Customers bolt their grippers to the end of a robot arm, and change them often. This piece is what they bolt to. Datum: the output face of the last reducer, and its axis.

- Reducer output: 60 mm across, with a centring recess of 20 mm, 4 mm deep; eight M6 threads on a 36 mm circle, the first at 22.5°; an 8 mm deep hole for the flange's 6 mm pin at 25 mm radius, 0°.
- The reducer's fixed case, 86 mm across, ends 2 mm behind the output face.
- Tool face 19 mm in front, to ISO 9409-1-80-6-M8: 50 mm pilot, six M8 on 80 mm from 30°, 8 mm dowel at 0°.
- For zeroing, a 4 mm gauge plate enters from behind at 0°, 48 to 53 mm from the axis.
- Load: 40 kg, centred 150 mm in front of the tool face and 100 mm off the axis; drive torque up to 160 Nm.
- 1,500 yearly.

Threads that see many tool changes shouldn't be aluminium, so the flange is turned from heat-treated 42CrMo4 bar.

Three steps make up its shape. A 20 mm spigot centres it in the reducer. A 60 mm hub, 5 mm long, covers the output and holds the wide part 7 mm clear of the fixed case. The flange proper is 100 mm across and 14 mm thick, and the M8 threads go right through it.

The eight M6 screws are driven from the tool's side. Their heads sit in pockets inside the 50 mm pilot and end 0.5 mm below its floor, so they never touch a tool. Under them 6.5 mm of steel remains. At 15 kN each they hold 8 × 15 kN × 0.15 × 18 mm = 324 Nm by friction, twice the drive's peak.

A pin hole at the back sets the flange's angle to the reducer, and a 4 mm notch in its rear face takes the gauge plate.

The model, in CadQuery:

```python
"""Tool flange. The reducer's output face lies at z = 116, and +z points to the tool."""

import math
import cadquery as cq

CLEAR = {3: 3.4, 4: 4.5, 5: 5.5, 6: 6.6, 8: 9, 10: 11, 12: 13.5, 16: 17.5}
HEAD_SEAT = {5: 10, 6: 11, 8: 16, 10: 17, 12: 22, 16: 27}
SNUG = 0.01
NOTCH = 4  # the width of a sync notch
EDGE = 0.5

FLANGE_OUT = 135
ROLL_HUB = 60
ROLL_RECESS = 20
ROLL_FACE = 116
HUB_BOLT_D, HUB_BOLT_CIRCLE = 6, 36
HUB_DOWEL = (25, 0)
FLANGE_D, FLANGE_PILOT, TOOL_BOLT_D, TOOL_BOLT_CIRCLE, TOOL_DOWEL = 100, 50, 8, 80, (40, 0)  # ISO 9409-1-80-6-M8
FLANGE_BACK, HUB_SEAT = 121, 122.5
PILOT_DEPTH = 6


def reamed_hole(d, depth):
    """A dowel hole from z = 0 down, with the drill's deeper and narrower end under it."""
    r, deep = (d - 0.2) / 2, depth + 0.6
    tip = deep + r * math.tan(math.radians(20))
    return (
        cq.Workplane("XZ")
        .polyline([(0, -tip), (r, -deep), (r, -depth), (d / 2, -depth), (d / 2, 0), (0, 0)])
        .close()
        .revolve(360, (0, 0), (0, 1))
    )


def sync_notch(r0, r1, depth=3):
    """Along +x. Each joint has one on either link: a gauge plate drops into both only where the axis stands at zero"""
    return (
        cq.Workplane("XY", origin=(0, 0, FLANGE_BACK))
        .center((r0 + r1) / 2, 0)
        .slot2D(r1 - r0 + NOTCH, NOTCH)
        .extrude(depth)
    )


spigot_r = ROLL_RECESS / 2 - SNUG / 2
hub_r, flange_r, pilot_r = ROLL_HUB / 2, FLANGE_D / 2, FLANGE_PILOT / 2

# turned body with the tool pilot
flange = (
    cq.Workplane("XZ")
    .polyline([
        (0, ROLL_FACE - 3),
        (spigot_r - EDGE, ROLL_FACE - 3),
        (spigot_r, ROLL_FACE - 3 + EDGE),
        (spigot_r, ROLL_FACE),
        (hub_r - EDGE, ROLL_FACE),
        (hub_r, ROLL_FACE + EDGE),
        (hub_r, FLANGE_BACK),
        (flange_r - EDGE, FLANGE_BACK),
        (flange_r, FLANGE_BACK + EDGE),
        (flange_r, FLANGE_OUT - EDGE),
        (flange_r - EDGE, FLANGE_OUT),
        (pilot_r + 0.5, FLANGE_OUT),
        (pilot_r, FLANGE_OUT - 0.5),
        (pilot_r, FLANGE_OUT - PILOT_DEPTH),
        (0, FLANGE_OUT - PILOT_DEPTH),
    ])
    .close()
    .revolve(360, (0, 0), (0, 1))
)

# tool bolts
flange = (
    flange.faces(">Z").workplane(origin=(0, 0, FLANGE_OUT))
    .polarArray(TOOL_BOLT_CIRCLE / 2, 30, 360, 6)
    .hole(TOOL_BOLT_D)
)

# hub screws and their recesses, from the floor of the pilot
flange = (
    flange.faces(">Z").workplane(offset=-PILOT_DEPTH, origin=(0, 0, FLANGE_OUT))
    .polarArray(HUB_BOLT_CIRCLE / 2, 22.5, 360, 8)
    .cboreHole(CLEAR[HUB_BOLT_D], HEAD_SEAT[HUB_BOLT_D], FLANGE_OUT - PILOT_DEPTH - HUB_SEAT)
)

# dowels and sync notch
tool_dowel = reamed_hole(8, 10).translate((*TOOL_DOWEL, FLANGE_OUT))
hub_dowel = reamed_hole(6, 8.5).rotate((0, 0, 0), (1, 0, 0), 180).translate((*HUB_DOWEL, ROLL_FACE))
flange = flange.cut(tool_dowel).cut(hub_dowel).cut(sync_notch(48, 53))

result = flange
```
